An electric actuator raises a robot's arm by pushing on a pair of levers, one on each side of its rod; this is one of the pair. The lever is fixed to a steel hub 39.8 mm in diameter, which turns about the arm's axis. The actuator's 12 mm pin lies 186 mm from that axis. The two levers stand 29 mm apart over the 28 mm rod, and the pin's retainers allow each a thickness of up to 6.5 mm. The actuator pushes with 3,400 N, and 4,100 N at its peak. In mid-travel it pushes square to the lever, and the pair shares the force equally. The robot works outdoors. At two per robot, 50 are made a year.

Half of 3,400 N on a 186 mm arm is plain in-plane bending, which suits a flat plate. S355 welds to the steel hub, and a laser cuts outline, hub bore and windows in one go from 6 mm sheet.

The outline tapers from a 28 mm radius round the hub to 17 mm round the pin, following the moment. The hub bore is 40.2 mm, a loose fit for welding. The pin bore is 12 mm, finished after welding, with 11 mm of metal round it. Bare S355 rusts outdoors, so the lever is painted once it is welded to the hub, with the pin bore masked.

Three windows of 22, 20 and 18 mm lie on the centre line, where bending stress is lowest. Beyond the hub's weld, the worst section is at the first, 58 mm out. There 1,700 N × 128 mm = 218 N·m on about 2,200 mm³ gives 99 MPa, or 119 MPa at peak force, a third of the yield strength.

The part in CadQuery (millimetres):

```python
"""Shoulder lever."""

import math
import cadquery as cq

PLATE_T = 6
PIVOT_HUB = 40
LEVER_R = 186


def lobes(radius, r0, r1):
    """The outline of a belt laid round two circles, r0 at the origin and r1 at (radius, 0)."""
    c = (r0 - r1) / radius
    s = math.sqrt(1 - c**2)
    return (
        cq.Workplane("XY")
        .moveTo(r0 * c, -r0 * s)
        .lineTo(radius + r1 * c, -r1 * s)
        .threePointArc((radius + r1, 0), (radius + r1 * c, r1 * s))
        .lineTo(r0 * c, r0 * s)
        .threePointArc((-r0, 0), (r0 * c, -r0 * s))
        .close()
    )


def lever(radius, pin, *windows):
    plate = (
        lobes(radius, 28, 17)
        .extrude(PLATE_T)
        .faces(">Z")
        .workplane(origin=(0, 0, 0))
        .pushPoints([(0, 0)])
        .hole(PIVOT_HUB + 0.2)
        .pushPoints([(radius, 0)])
        .hole(pin)
    )
    for x, d in windows:  # lightening holes
        plate = plate.pushPoints([(x, 0)]).hole(d)
    return plate


result = lever(LEVER_R, 12, (58, 22), (94, 20), (128, 18))
```
